Please design the front of a pair of heart-shaped party sunglasses: it covers both eyes, rests on the nose and carries two folding temples. We need 300,000 a year, clear and coloured.

Datum: midline, foremost point, lowest point.

- **Hinge axes:** vertical, 66.5 mm either side, 10.1 mm back, 38 mm up.
- **Temple fork:** knuckles of 2.2 mm radius; slot 2.6 mm high, centred at 38.7 mm. A 1.4 mm plain shank enters from above.
- **Open temple:** its flat end lies 2.2 mm ahead of the axis, reaching 3.8 mm outboard. A gate stub up to 0.3 mm high may stand less than 1.8 mm outboard.
- **Nose:** saddle at 35 mm; 18 mm wide at 24 mm, flanks 25° from vertical.
- **Load:** 1.5 N outward on each temple, 100 mm behind the axis.
- **Eyes:** 55 x 45 mm cover each, power within 0.12 dioptre.
- **Room:** 160 x 65 mm.

It must survive a 1.5 m drop.

Eye cover, nose rest and hinges can all come from one injection moulding, with nothing to glaze or bond. Polycarbonate is clear and survives drops better than acrylic.

The lens is 2.4 mm thick between concentric spheres of 500 and 497.6 mm radius, so it has almost no power. The load bends the bridge with about 1.5 x 108 = 162 N mm, so its back swells to 3.5 mm.

Fins 17.5 mm long, slanted 25°, spread the weight on the nose.

Each lug is 2.55 mm high, which leaves 0.05 mm in the slot, and 4 mm across. Its 1.5 mm bore sits 0.05 mm toward the lens, so the shank at the axis already touches its rear wall. A land 2.3 to 3.3 mm outboard stops the temple; at mid-land it takes 150/2.8 = 54 N. Inboard, a 0.4 mm relief takes the stub of the open temple, with a gap of 0.1 mm at full height. The fold sets where the land starts: the stub's tip swings outboard at up to √(1.8² + 2.5²) = 3.08 mm from the axis. A land from 1.8 mm would have its inner corner at √(1.8² + 2.2²) = 2.84 mm, and the stub would jam on it with an overlap of 0.24 mm. From 2.3 mm the corner lies at √(2.3² + 2.2²) = 3.18 mm, and the stub passes with 0.1 mm to spare.

The mould opens along the line of sight, and side pins form the bores.

The part in FreeCAD (millimetres):

```python
"""Front."""

import math
import FreeCAD as App
import Part
from FreeCAD import Vector

ORIGIN, X, Y = Vector(0, 0, 0), Vector(1, 0, 0), Vector(0, 1, 0)

HEART = [(9.5, 41.5), (12.5, 49.5), (19, 54), (31.5, 53.5), (36.5, 52), (38.5, 52), (47, 55.5), (64.5, 51.5), (69.5, 42.5),
         (66.5, 22.5), (50.5, 4.5), (44.5, 1.5), (37.5, 0), (31, 1.5), (20.5, 8), (8.5, 23.5), (5.5, 34.5)]
BOW_R, BOW_Z, BOW_ARC = 500, 28, 20  # the lens faces are concentric spheres, with next to no power
BOW_CENTRE = Vector(0, BOW_R, BOW_Z)
LENS_T = 2.4  # the front is the main spring that grips the head
LENS_EDGE_R = 0.8
BRIDGE_TOP, BRIDGE_UNDER = 42.5, 35
BRIDGE_TOP_R, BRIDGE_UNDER_R = 1.5, 3
BRIDGE_T, SWELL_W, SWELL_BLEND_R = 3.5, 16, 12  # the bridge thickens on its back
PAD_X, PAD_Z, PAD_SLANT, PAD_SPLAY = 10.4, 24, 25, 6  # the pad's face runs flush from the lens's edge
PAD_L, PAD_H, PAD_T, PAD_RIM_R, PAD_SUNK = 17.5, 5, 3.3, 0.6, 0.9
MARKS, MARK_D, MARK_DEPTH = [(64, 41.5), (67.5, 33)], 2, 0.1  # ejector marks
SEAM, SEAM_R, SEAM_STEP = [(72, 26.5), (72, 50.5), (61.5, 42), (61.5, 35)], 3, 0.05  # the outline that the mould's hinge insert leaves
DRAFT = 1.5
PIN = Vector(66.5, 10.1, 38)
KNUCKLE_R, LUG_R, LUG_EDGE_R, ROOT_R = 2.2, 2, 0.2, 0.5
UPPER_H, SLOT_H, LOWER_H = 2, 2.6, 3.4
FORK_H = UPPER_H + SLOT_H + LOWER_H
SLOT_Z = LOWER_H + (SLOT_H - FORK_H) / 2
PLAY = 0.05
LUG_H = SLOT_H - PLAY
STOP_X, STOP_W, STOP_H, STOP_R, STOP_SUNK = 3.3, 2.8, 7, 1, 1.6  # the open stop; its outer edge, STOP_X, lies at the lens's edge
LAND_W, RELIEF = 1, 0.4  # only a land along that edge bears; the temple's gate stub lies in the relief beside it, and clears the land as it folds
SCREW_D = 1.4
BORE_D, BORE_LEAD = 1.5, 0.15  # ISO 273 fine clearance for M1.4, in the lug and the fork
BORE_Y = (SCREW_D - BORE_D) / 2  # half the play, toward the lens in the lug and back in the fork: the open temple has no lost motion


def in_lens(x, z, depth=LENS_T):
    """The point at x and z that lies so deep behind the lens's front face; by default, on its back."""
    return Vector(x, BOW_R - math.sqrt((BOW_R - depth) ** 2 - x ** 2 - (z - BOW_Z) ** 2), z)


def joined(edges):
    """The closed wire that the edges form, in whatever order they come."""
    return Part.Wire(Part.sortEdges(edges)[0])


def rounded(corners):
    """A closed wire with straight sides, from the point and the radius of each corner."""
    edges, ends = [], []
    for i, (corner, radius) in enumerate(corners):
        before = (corners[i - 1][0] - corner).normalize()
        after = (corners[(i + 1) % len(corners)][0] - corner).normalize()
        half = before.getAngle(after) / 2
        reach = radius / math.tan(half)
        first, last = corner + before * reach, corner + after * reach
        if radius > 0:
            middle = corner + (before + after).normalize() * (radius / math.sin(half) - radius)
            edges.append(Part.Arc(first, middle, last).toShape())
        ends.append((first, last))
    for i, (first, _) in enumerate(ends):
        edges.append(Part.makeLine(ends[i - 1][1], first))
    return joined(edges)


def crowned(edge, end, crown, radius):
    """An arc over the middle, from one end (0 or 1) of the edge to its mirror image, with both corners rounded.

    Gives the edge's parameter where the round begins, and the three arcs.
    """
    near = edge.LastParameter if end else edge.FirstParameter
    far = edge.getParameterByLength(abs(end - 0.04) * edge.Length)
    corner = edge.valueAt(near)
    rise = crown - corner.y
    arc_r = (corner.x ** 2 + rise ** 2) / (2 * rise)
    arc_centre = Vector(0, crown - arc_r, 0)
    side = 1 if end == 0 else -1  # the round lies outside the arc at the edge's start, and inside it at the edge's end
    for _ in range(50):
        u = (near + far) / 2
        foot = edge.valueAt(u)
        tangent = edge.tangentAt(u)
        centre = foot + Vector(-tangent.y, tangent.x, 0) * radius
        if side * ((centre - arc_centre).Length - arc_r) < radius:
            near = u
        else:
            far = u
    touch = arc_centre + (centre - arc_centre).normalize() * arc_r
    middle = centre + (foot + touch - centre * 2).normalize() * radius
    corner_arc = Part.Arc(foot, middle, touch).toShape()
    crown_arc = Part.Arc(Vector(-touch.x, touch.y, 0), Vector(0, crown, 0), touch).toShape()
    return u, [corner_arc, corner_arc.mirror(ORIGIN, X), crown_arc]


def nose_pad():
    """A fin that stands on z = 0 and lies along x: a segment of a disc that thins toward its round rim."""
    radius = (PAD_L ** 2 / 4 + PAD_H ** 2) / (2 * PAD_H)
    sunk = LENS_T / 2
    section = rounded([
        (Vector(0, -PAD_T / 2, -sunk), 0),
        (Vector(0, PAD_T / 2, -sunk), 0),
        (Vector(0, PAD_RIM_R, PAD_H), PAD_RIM_R),
        (Vector(0, -PAD_RIM_R, PAD_H), PAD_RIM_R),
    ])
    centre = Vector(0, 0, PAD_H - radius)
    half_disc = Part.Face(section).rotated(centre, Y, -90).revolve(centre, Y, 180)
    above = Part.makeBox(2 * PAD_L, 2 * PAD_T, 2 * PAD_H, Vector(-PAD_L, -PAD_T, -PAD_SUNK))
    return half_disc.common(above)


def hinge_seam():
    """What the mould's insert takes off the back of the lens round the left hinge."""
    inner = min(x for x, z in SEAM)
    outline = rounded([(Vector(x, 0, z), SEAM_R if x == inner else 0) for x, z in SEAM])
    ball = Part.makeSphere(BOW_R - LENS_T + SEAM_STEP, BOW_CENTRE)
    return Part.Face(outline).extrude(Vector(0, PIN.y, 0)).common(ball)


def hinge_lug():
    """From PIN. Its rounded edges lead it into the fork, and the bore's chamfer leads the screw in."""
    stem = PIN.y - in_lens(PIN.x, PIN.z, LENS_T / 2).y
    root = LUG_R + stem * math.tan(math.radians(DRAFT))
    bottom, top = SLOT_Z - LUG_H / 2, SLOT_Z + LUG_H / 2
    left, right = Vector(-LUG_R, 0, bottom), Vector(LUG_R, 0, bottom)
    sides = Part.makePolygon([left, Vector(-root, -stem, bottom), Vector(root, -stem, bottom), right])
    knuckle = Part.Arc(right, Vector(0, LUG_R, bottom), left).toShape()
    lug = Part.Face(joined(sides.Edges + [knuckle])).extrude(Vector(0, 0, LUG_H))
    lug = lug.makeFillet(LUG_EDGE_R, [edge for edge in lug.Edges if edge.BoundBox.YLength > 0.01])
    bore = Part.makeCylinder(BORE_D / 2, 3 * LUG_H, Vector(0, BORE_Y, bottom - LUG_H))
    lead_r = BORE_D / 2 + BORE_LEAD
    lead = Part.makeCone(0, lead_r, lead_r, Vector(0, BORE_Y, top - lead_r))
    return lug.cut(bore).cut(lead)


def hinge_stop():
    """From PIN, on the left. The open temple's end face butts on its land."""
    outlines = []
    for depth in (0, STOP_SUNK):
        spread = depth * math.tan(math.radians(DRAFT))
        w, h = STOP_W / 2 + spread, STOP_H / 2 + spread
        outlines.append(rounded([
            (Vector(STOP_X - STOP_W / 2 + x, -KNUCKLE_R - depth, z), STOP_R + spread)
            for x, z in [(-w, -h), (w, -h), (w, h), (-w, h)]
        ]))
    relief = Part.makeBox(STOP_W, 2 * RELIEF, FORK_H, Vector(STOP_X - LAND_W - STOP_W, -KNUCKLE_R - RELIEF, -FORK_H / 2))
    return Part.makeLoft(outlines, True, True).cut(relief)


pad, seam, lug, stop = nose_pad(), hinge_seam(), hinge_lug(), hinge_stop()

# two hearts and the bridge
spline = Part.BSplineCurve()
spline.interpolate([Vector(x, z, 0) for x, z in HEART])
heart = spline.toShape()
start, top = crowned(heart, 0, BRIDGE_TOP, BRIDGE_TOP_R)
end, under = crowned(heart, 1, BRIDGE_UNDER, BRIDGE_UNDER_R)
heart = spline.toShape(start, end)
outline = Part.Face(joined([heart, heart.mirror(ORIGIN, X), *top, *under]))
front = outline.rotated(ORIGIN, X, 90).extrude(Vector(0, PIN.y, 0))

# bowed both ways, with a swell behind the bridge
bow_x = 1.5 * PIN.x
back = Part.Arc(*[Vector(x, in_lens(x, BOW_Z).y, 0) for x in (SWELL_W / 2, bow_x / 2, bow_x)]).toShape()
face = Part.Arc(*[Vector(x, in_lens(x, BOW_Z, 0).y, 0) for x in (-bow_x, 0, bow_x)]).toShape()
side_line = Part.makeLine(back.valueAt(back.LastParameter), face.valueAt(face.LastParameter))
start, swell = crowned(back, 0, BRIDGE_T, SWELL_BLEND_R)
back = back.Curve.toShape(start, back.LastParameter)
plan = Part.Face(joined([face, side_line, side_line.mirror(ORIGIN, X), back, back.mirror(ORIGIN, X), *swell]))
bow = (
    plan.translated(Vector(0, 0, BOW_Z))
    .rotated(BOW_CENTRE, X, -BOW_ARC / 2)
    .revolve(BOW_CENTRE, X, BOW_ARC)
)
front = front.common(bow)
# the edges that keep to one x are the short straight ones and the swell's smooth borders
front = front.makeFillet(LENS_EDGE_R, [edge for edge in front.Edges if edge.BoundBox.XLength > 0.01])

for side in (1, -1):
    # nose pad, slanted along the inner edge and splayed away from the nose
    front = front.fuse(
        pad.rotated(ORIGIN, X, PAD_SPLAY - 90)
        .rotated(ORIGIN, Y, side * (90 - PAD_SLANT))
        .translated(in_lens(side * PAD_X, PAD_Z))
    )
    # hinge: the insert's seam, the lug, the stop and the ejector marks
    hinge = Vector(side * PIN.x, PIN.y, PIN.z)
    front = front.cut(seam if side > 0 else seam.mirror(ORIGIN, X)).fuse(lug.translated(hinge))
    root = App.BoundBox(
        hinge.x - 1.5 * LUG_R, 0, hinge.z - 1.5 * LUG_R,
        hinge.x + 1.5 * LUG_R, hinge.y - LUG_R, hinge.z + 1.5 * LUG_R,
    )
    front = front.makeFillet(ROOT_R, [edge for edge in front.Edges if root.isInside(edge.BoundBox)])
    front = front.fuse((stop if side > 0 else stop.mirror(ORIGIN, X)).translated(hinge))
    for x, z in MARKS:
        mark = in_lens(side * x, z)
        normal = (BOW_CENTRE - mark).normalize()
        front = front.cut(Part.makeCylinder(MARK_D / 2, 2 * MARK_DEPTH, mark - normal * MARK_DEPTH, normal))

result = front
Part.show(result)
```
